This pinion sits on a 750 W servo motor and drives the base axis of a welding robot. Measured from the motor's flange face, the 22 mm shaft has a shoulder at 19 mm and ends at 33 mm. It carries a 6 mm key and an M6 thread in its end. The mating wheel has 92 teeth of module 1.5, lies between 21 and 33 mm, and turns on an axis 90 mm away. The pinion runs in grease at up to 4,300 rpm, reverses constantly and passes 7.2 N·m at peak. Its chamber is 56 mm across. Yearly need: 1,500.

A centre distance of 90 mm at module 1.5 needs 120 teeth in all, so the pinion has 28. The ratio is 3.29, and the tip diameter of 45 mm clears the chamber by 5.5 mm all round.

The teeth run the full length, from 19 to 34 mm. They overlap the wheel by 2 mm and 1 mm, so small errors in height don't narrow the contact. The end stands 1 mm past the shaft, so a washer under the M6 screw clamps the pinion against the shoulder and not the shaft's own end.

At 7.2 N·m the tooth force is 7.2/0.021 = 343 N, which is light. Wear from constant reversing matters more, so I use 16MnCr5, turned, hobbed, case-hardened and ground. Each tooth is 0.06 mm thin for running play. About 5 mm of steel remains between the keyway's corners and the root circle.

CAD program (build123d, mm):

```python
"""J1 pinion."""

import math
from collections import namedtuple
from build123d import *

SHOULDER = (160, 430)  # J2 ahead of J1 and above the floor
ARM_LENGTH = 615
ELBOW_OFFSET = 200
LEAN = 28
RISE = 33
ELBOW = (0, -ELBOW_OFFSET)
LEAD_IN = 0.5
GASKET_ROOM = 0.8
Thread = namedtuple("Thread", "pitch clear head socket sink")  # ISO 261, ISO 273 medium, ISO 4762
METRIC = {3: Thread(0.5, 3.4, 5.5, 2.5, 6.5), 4: Thread(0.7, 4.5, 7, 3, 8), 5: Thread(0.8, 5.5, 8.5, 4, 10), 6: Thread(1, 6.6, 10, 5, 11),
          8: Thread(1.25, 9, 13, 6, 15), 10: Thread(1.5, 11, 16, 8, 18), 12: Thread(1.75, 13.5, 18, 10, 20), 16: Thread(2, 18, 24, 14, 34)}
Motor = namedtuple("Motor", "side flat length flange spigot pilot pcd screw shaft shoulder reach key end_screw")
J1_MOTOR = Motor(110, 74, 116, 13, 95, 3, 130, 8, 22, 19, 33, 6, 6)
J2_MOTOR = Motor(130, 84, 190, 12, 110, 3, 145, 8, 22, 6, 38, 6, 6)
J3_MOTOR = Motor(100, 68, 168, 10, 95, 3, 115, 6, 16, 6, 46, 5, 5)
J4_MOTOR = Motor(60, 40, 84, 6, 50, 3, 70, 4, 11, 9, 20, 4, 4)
J5_MOTOR = J6_MOTOR = Motor(40, 26, 96, 5, 30, 2, 46, 3, 8, 5.5, 17, 2, 0)
Gear = namedtuple("Gear", "module teeth z0 z1")
J1_PINION, J1_GEAR = Gear(1.5, 28, 19, 34), Gear(1.5, 92, 123, 135)
J4_PINION, J4_GEAR = Gear(1.25, 37, 9, 21), Gear(1.25, 83, 158, 166)
BACKLASH = 0.06
J1_MOTOR_AT = (-J1_GEAR.module * (J1_PINION.teeth + J1_GEAR.teeth) / 2, 0)
J4_MOTOR_AT = (J4_GEAR.module * (J4_PINION.teeth + J4_GEAR.teeth) / 2, 0)
J5_MOTOR_AT = (388, 72)
J6_MOTOR_AT = (288, 76)
BOX_REAR = -298
J1_MOTOR_FACE = 156
J2_MOTOR_FACE = -20
J3_MOTOR_FACE = -10
J4_MOTOR_FACE = 146
J5_MOTOR_FACE = -108
J6_MOTOR_FACE = -122


def way(side):
    return Vector(*[(side[-1] == axis) * (-1 if side[0] == "-" else 1) for axis in "XYZ"])


def level(side, value):
    """The plane square to an axis. Its coordinates are the other two, in the order x, y, z."""
    plane = {"X": Plane.YZ, "Y": Plane.XZ, "Z": Plane.XY}[side[-1]]
    return Plane(way(side[-1]) * value, plane.x_dir, plane.z_dir)


def on(side, value, at=(0, 0)):
    """A place on that plane with its z toward the side."""
    plane = level(side, value)
    return Plane(plane.from_local_coords(at), plane.x_dir, way(side)).location


def polar(radius, angle, at=(0, 0)):
    return at[0] + radius * math.cos(math.radians(angle)), at[1] + radius * math.sin(math.radians(angle))


def ring(pcd, count, start=0, at=(0, 0)):
    return [polar(pcd / 2, start + 360 * k / count, at) for k in range(count)]


def grid(across, along):
    return [(a, b) for a in across for b in along]


def circle(d, at=(0, 0)):
    """An outline is a belt laid anticlockwise round circles (a, b, radius); a negative radius is a hollow."""
    return [(*at, d / 2)]


def corners(*points):
    """The outline through anticlockwise corners (a, b, radius)."""
    outline = []
    for before, (a, b, radius), after in zip(points[-1:] + points[:-1], points, points[1:] + points[:1]):
        back, ahead = ((Vector(p[:2]) - Vector(a, b)).normalized() for p in (before, after))
        centre = Vector(a, b) + (back + ahead) * (radius / back.cross(ahead).length)
        outline.append((centre.X, centre.Y, math.copysign(radius, ahead.cross(back).Z)))
    return outline


def oblong(a0, a1, b0, b1, radius):
    return corners((a0, b0, radius), (a1, b0, radius), (a1, b1, radius), (a0, b1, radius))


def inset(outline, by):
    return [(a, b, radius - by) for a, b, radius in outline]


def sketch(outline, side="Z", value=0):
    pairs = zip(outline, outline[1:] + outline[:1])
    with BuildSketch(level(side, value)) as face:
        if len(outline) == 1:
            with Locations(outline[0][:2]):
                Circle(outline[0][2])
        else:
            leave = [math.degrees(math.atan2(q[1] - p[1], q[0] - p[0]) - math.acos((p[2] - q[2]) / math.dist(p[:2], q[:2]))) for p, q in pairs]
            with BuildLine():
                for k, (*centre, radius) in enumerate(outline):
                    Line(polar(outline[k - 1][2], leave[k - 1], outline[k - 1]), polar(radius, leave[k - 1], centre))
                    if radius:
                        turn = (leave[k] - leave[k - 1]) % math.copysign(360, radius)
                        ThreePointArc(*[polar(radius, leave[k - 1] + turn * share, centre) for share in (0, 0.5, 1)])
            make_face()
    return face.sketch.face()


def slab(axis, start, end, outline, draft=0, edge=0, heel=0):
    """An outline extruded along an axis, drafted toward its end; edge rounds the end, heel the start."""
    with BuildPart() as body:
        if draft:
            loft([sketch(outline, axis, start), sketch(inset(outline, abs(end - start) * math.tan(math.radians(draft))), axis, end)], ruled=True)
        else:
            extrude(sketch(outline, axis, start), abs(end - start), dir=way(axis[-1]) * (end - start))
        for value, radius in ((end, edge), (start, heel)):
            if radius:
                fillet([e for e in body.edges() if abs((e @ 0.5).dot(way(axis[-1])) - value) < 0.001], radius)
    return body.part


def pad(*sizes, **more):
    add(slab(*sizes, **more))


def hollow(*sizes, **more):
    add(slab(*sizes, **more), mode=Mode.SUBTRACT)


def lathe(outer, inner=(), start=0, chamfer=0.3):
    """The half section (radius, z) of a round piece from steps (diameter, up to z), or (diameter, up to z, end diameter) for a taper."""
    def side(steps):
        points, z = [], start
        for d, top, *taper in steps:
            points, z = points + [(d / 2, z), ((taper or [d])[0] / 2, top)], top
        return list(dict.fromkeys(points))

    points, section = side(outer) + side(inner or [(0, outer[-1][1])])[::-1], []
    for before, here, after in zip(points[-1:] + points[:-1], points, points[1:] + points[:1]):
        back, ahead = Vector(before) - Vector(here), Vector(after) - Vector(here)
        broken = chamfer and here[0] and ahead.cross(back).Z > 0 and not back.dot(ahead) and min(back.length, ahead.length) > 2 * chamfer
        section += [tuple(Vector(here) + v.normalized() * chamfer)[:2] for v in (back, ahead)] if broken else [here]
    return section


def turn(section, mode=Mode.ADD):
    revolve(sketch([(r, z, 0) for r, z in section], "Y"), Axis.Z, mode=mode)


Pocket = namedtuple("Pocket", "name side top floor outline fit island", defaults=(False, 0))


def pitch_of(holes):
    return holes.fine or METRIC[holes.d].pitch


def pilot(holes):
    """Diameter and depth of the drill, which a tap or reamer may follow."""
    if holes.kind in ("drill", "blind", "flat"):
        return holes.d, holes.depth
    if holes.kind in ("pin", "ream"):
        return holes.d - 0.2, holes.depth + (holes.kind == "ream")
    pitch = pitch_of(holes)
    return round(holes.d - pitch + 0.01, 1), holes.depth + 2 * pitch * (holes.kind == "tap")


def cutter(cut):
    with BuildPart() as tool:
        if isinstance(cut, Pocket):
            if cut.fit and not cut.island:
                depth, d = abs(cut.top - cut.floor), 2 * cut.outline[0][2]
                turn(lathe([(d, -LEAD_IN), (d, 0, d + 2 * LEAD_IN)], start=-depth, chamfer=0))
                return [on(cut.side, cut.top, cut.outline[0][:2]) * tool.part]
            pad(cut.side, cut.floor, cut.top, cut.outline)
            if cut.island:
                hollow(cut.side, cut.floor, cut.top, circle(cut.island, cut.outline[0][:2]))
            return [tool.part]
        steps, start = [(cut.d, 0)], -cut.depth
        if cut.kind in ("blind", "pin", "tap", "ream"):
            d, depth = pilot(cut)
            steps, start = [(0, -depth, d), (d, -cut.depth), *steps], -depth - d / 2 * math.tan(math.radians(31 if cut.kind == "pin" else 20))
        turn(list(dict.fromkeys(lathe(steps, start=start, chamfer=0))))
    return [cut.frame * on(cut.side, cut.top, at) * tool.part for at in cut.spots]


def machine(cuts):
    for side in dict.fromkeys(cut.side for cut in cuts):
        add([tool for cut in cuts if cut.side == side for tool in cutter(cut)], mode=Mode.SUBTRACT)


PANEL_SOCKETS = grid((-2, 58), (63,))
PANEL_M23 = (-64, 63)
TURRET_M23 = (-132, 232)
SOCKET_WALL = -110
EARTH_HOLES, BOX_ROOM = grid((-262,), (55, 87)), 99


def tip(gear):
    return gear.module * (gear.teeth + 2)


def teeth(module, count, value=0, backlash=BACKLASH):
    """Involute teeth of 20 degrees, one of them on +x."""
    pitch, pressure = module * count / 2, math.radians(20)
    base, root = pitch * math.cos(pressure), pitch - 1.25 * module

    def half(radius):
        angle = math.acos(min(base / radius, 1))
        return math.degrees((math.pi * module / 2 - backlash) / (2 * pitch) + math.tan(pressure) - pressure - math.tan(angle) + angle)

    flank = (max(base, root), pitch, pitch + module)
    with BuildSketch(level("Z", value)) as face:
        with BuildLine():
            with BuildLine(mode=Mode.PRIVATE) as tooth:
                for side in (-1, 1):
                    ThreePointArc(*[polar(r, side * half(r)) for r in flank])
                    if base > root:
                        Line(polar(root, side * half(root)), polar(base, side * half(base)))
                Line(*[polar(flank[2], side * half(flank[2])) for side in (-1, 1)])
                Line(polar(root, half(root)), polar(root, 360 / count - half(root)))
            add([edge.rotate(Axis.Z, 360 * k / count) for k in range(count) for edge in tooth.edges()])
        make_face()
    return face.sketch.face()


def keyway_floor(motor):
    return motor.shaft / 2 + motor.key / 2 - 0.2  # DIN 6885


def pinion_section(gear, motor):
    return lathe([(tip(gear), gear.z1)], [(motor.shaft, gear.z1)], gear.z0)


J1_PINION_SECTION = pinion_section(J1_PINION, J1_MOTOR)
PANEL_SHEET, MOTOR_SHEET = 4, 3  # one diameter of their threads


def terminal_box(motor):
    """Height, half width and the z of the face with the two sockets."""
    return (20, 26, 26 - motor.length) if motor.side >= 100 else (11, 13, 24 - motor.length)


POWER_PINS = [(x, y) for y, x in grid((-23, -15), (-7, 7)) + grid((-4, 3), (-10.5, -3.5, 3.5, 10.5)) + grid((12, 17, 22), (-10.5, -3.5, 3.5, 10.5)) + [(29, 0)]]
POWER_ORDER, SIGNAL_PINS = ("J2", "J1", "J3", "J4", "J5", "J6"), [(x, y) for y, x in grid(range(-24, 25, 8), (-12.5, -7.5, -2.5, 2.5, 7.5, 12.5))]
FLOOR = Location()
ON_ARM = Pos(SHOULDER[0], 0, SHOULDER[1]) * Rot(0, -LEAN, 0)
ON_FOREARM = ON_ARM * Pos(0, 0, ARM_LENGTH) * Rot(0, LEAN - RISE, 0) * Pos(0, 0, ELBOW_OFFSET)
MOTORS = {  # size, place, the body that carries it, watts, N m, grams
    "J1": (J1_MOTOR, on("-Z", J1_MOTOR_FACE, J1_MOTOR_AT) * Rot(0, 0, -90), "turret", 750, 2.4, 5400),
    "J2": (J2_MOTOR, on("-Y", J2_MOTOR_FACE, SHOULDER) * Rot(0, 0, -90), "turret", 1200, 5.7, 7600),
    "J3": (J3_MOTOR, ON_FOREARM * on("-Y", J3_MOTOR_FACE, ELBOW) * Rot(0, 0, 90), "elbow", 750, 2.4, 4600),
    "J4": (J4_MOTOR, ON_FOREARM * on("+X", J4_MOTOR_FACE, J4_MOTOR_AT) * Rot(0, 0, -90), "elbow", 200, 0.64, 1300),
    "J5": (J5_MOTOR, ON_FOREARM * on("-Y", J5_MOTOR_FACE, J5_MOTOR_AT) * Rot(0, 0, 180), "forearm", 100, 0.32, 650),
    "J6": (J6_MOTOR, ON_FOREARM * on("-Y", J6_MOTOR_FACE, J6_MOTOR_AT), "forearm", 100, 0.32, 650),
}
PANEL_FACE = BOX_REAR - GASKET_ROOM - PANEL_SHEET
POWER_INLET, SIGNAL_SOCKET, FEEDER_INLET = (on("-X", PANEL_FACE, at) * Rot(0, 0, 180 * (at[0] < 0)) for at in (*PANEL_SOCKETS, PANEL_M23))
TURRET_SOCKET = on("-Y", SOCKET_WALL - MOTOR_SHEET, TURRET_M23)


def point(frame, *at):
    return [round(v, 3) for v in (frame * Pos(*at)).position]


def toward(frame, side):
    return [round(v, 6) for v in (frame * Pos(way(side) if isinstance(side, str) else Vector(side).normalized())).position - frame.position]


MOTOR_AMPS = {"J1": 4.4, "J2": 9, "J3": 4.4, "J4": 1.6, "J5": 0.9, "J6": 0.9}
PHASES = (("U", "red"), ("V", "white"), ("W", "black"), ("PE", "green-yellow"), ("BRAKE+", "orange"), ("BRAKE-", "blue"))
ENCODER_CORES = (("5V", "red", 0.1), ("0V", "black", 0.1), ("SD+", "white", 0.02), ("SD-", "blue", 0.02))
SCREEN_PIN, FIRST_SCREEN_PIN = 7, 37  # of each encoder's plug, and of the signal socket
FEEDER_CORES = (("FEED+", "red", 3), ("FEED-", "black", 3), ("FEED 5V", "pink", 0.1), ("FEED 0V", "grey", 0.1), ("FEED A", "white", 0.02),
                ("FEED B", "brown", 0.02),
                ("GAS+", "orange", 0.3), ("GAS-", "blue", 0.3), ("SHOCK1", "yellow", 0.02), ("SHOCK2", "violet", 0.02),
                ("FEED SCREEN", "green", 0), ("SHOCK SCREEN", "green", 0))


def end(copy, by, frame, at, out, **more):
    return {"on": copy, "by": by, "at": point(frame, *at), "out": toward(frame, out), "row": toward(frame, "+Y"), **more}


def contacts(copy, frame, spots, **more):
    """The back of a socket's insert."""
    return end(copy, "solder", frame, (0, 0, -10), "-Z", pins={str(k + 1): point(frame, *at, -10) for k, at in enumerate(spots)}, **more)


def feeder_cable(kind, d, start, finish, pins):
    return {"kind": kind, "d": d, "from": start, "to": finish,
            "cores": [[net, str(k), str(k), colour, amps] for k, (net, colour, amps) in enumerate(FEEDER_CORES, 1) if k in pins]}


def wrist_plugs(other, out):
    """The two plug pairs behind the elbow cover, where the forearm's wiring parts from the arm's."""
    return {name: {"body": "elbow", "by": plug, "at": point(ON_FOREARM, x, -140, -14), "out": toward(ON_FOREARM, out), "row": toward(ON_FOREARM, "+Y"),
                   "mates": f"{other}.{name}"}
            for name, plug, x in (("wrist power", "Micro-Fit 2x6", 148), ("wrist signal", "DF11 2x7", 162))}


def signal_cable(axis, start, first, screen, finish, last):
    cores = [[f"{axis} {net}", str(first + k), str(last + k), colour, amps] for k, (net, colour, amps) in enumerate(ENCODER_CORES, 1)]
    return {"kind": SIGNAL_CABLE[0], "d": SIGNAL_CABLE[1], "from": start, "to": finish,
            "cores": [*cores, [axis + " SCREEN", str(screen), str(last + SCREEN_PIN), "green", 0]]}


FEED_ENCODER, SIGNAL_CABLE = (3, 4, 5, 6, 11), ("5x0.14 screened ETFE robot cable", 3.4)  # two twisted pairs and the drain wire
ENDS = {"Arm": {
    "power": contacts("Power inlet-1", POWER_INLET, POWER_PINS, keyed="pins in a modular insert, and coding pins"),
    "signal": contacts("Controller socket-1", SIGNAL_SOCKET, SIGNAL_PINS, keyed="sockets in a 42-pole insert, and coding pins"),
    "feeder in": contacts("Feeder inlet-1", FEEDER_INLET, ring(13, len(FEEDER_CORES))),
    "feeder out": contacts("Feeder socket-1", TURRET_SOCKET, ring(13, len(FEEDER_CORES))),
    "battery": {"board": "Battery board-1", "ref": "J1"},
    "earth": end("Earth stud-1", "ring M5", FLOOR, (EARTH_HOLES[0][0], -BOX_ROOM, EARTH_HOLES[0][1]), "+X"),
    **wrist_plugs("Wrist", "-Z")}, "Wrist": wrist_plugs("Arm", "+Z")}
WIRES = {"Arm": [[net, f"feeder in.{k}", f"feeder out.{k}", f"AWG{20 if amps > 1 else 24} flex {colour}", amps]
                 for k, (net, colour, amps) in enumerate(FEEDER_CORES, 1) if k not in FEED_ENCODER]
         + [["PE", f"power.{len(POWER_PINS)}", "earth.1", "AWG14 green-yellow"]], "Wrist": []}
CABLES = {"Arm": [feeder_cable(*SIGNAL_CABLE, "feeder in", "feeder out", FEED_ENCODER)], "Wrist": []}
for n, (axis, (size, place, body, *_)) in enumerate(MOTORS.items()):
    height, half, face = terminal_box(size)
    large, harness = size.side >= 100, "Wrist" if body == "forearm" else "Arm"
    inline = {"power": len(PHASES) * (axis == "J6"), "encoder": SCREEN_PIN * (axis == "J6")}
    for name, y, plug in (("power", -half / 2, "Deutsch 6" if large else "Micro-Fit 2x3"), ("encoder", half / 2, "M8 8" if large else "DF11 2x4")):
        ENDS[harness][f"{axis} {name}"] = end(axis + " encoder-1", plug, place, ((size.side + height) / 2, y, face), "+Z")
    leads = [(net, f"battery.{n + pin}", "encoder", k, "AWG26 flex " + colour, 0.001) for net, pin, k, colour in (("BAT+", 1, 5, "red"), ("BAT-", 7, 6, "black"))]
    for k, (net, colour) in enumerate(PHASES, 1):
        leads.append((net if net == "PE" else f"{axis} {net}", f"signal.{20 + 2 * n + k}" if k > 4 else f"power.{4 * POWER_ORDER.index(axis) + k}", "power", k,
                      f"AWG{24 if not large else 22 if k > 4 else 14 if MOTOR_AMPS[axis] > 6 else 18} flex {colour}",
                      MOTOR_AMPS[axis] if k < 4 else 0 if net == "PE" else 0.8 if large else 0.3))
    for net, start, name, pin, *wire in leads:
        between = f"wrist {'power' if name == 'power' else 'signal'}.{inline[name] + pin}"
        if harness == "Wrist":
            WIRES["Arm"].append([net, start, between, *wire])
        WIRES[harness].append([net, between if harness == "Wrist" else start, f"{axis} {name}.{pin}", *wire])
    source = ("signal", 4 * n, FIRST_SCREEN_PIN + n)
    if harness == "Wrist":
        CABLES["Arm"].append(signal_cable(axis, *source, "wrist signal", inline["encoder"]))
        source = ("wrist signal", inline["encoder"], inline["encoder"] + SCREEN_PIN)
    CABLES[harness].append(signal_cable(axis, *source, axis + " encoder", 0))
section = J1_PINION_SECTION
gear = J1_PINION
cuts = ()
motor = J1_MOTOR

with BuildPart() as piece:
    turn(section)
    extrude(sketch(circle(tip(gear) + 2), "Z", gear.z0) - teeth(gear.module, gear.teeth, gear.z0), gear.z1 - gear.z0, dir=(0, 0, 1), mode=Mode.SUBTRACT)
    machine(cuts)
    if motor:
        hollow("Z", gear.z0, gear.z1, oblong(0, keyway_floor(motor), -motor.key / 2, motor.key / 2, 0))

result = piece.part
```
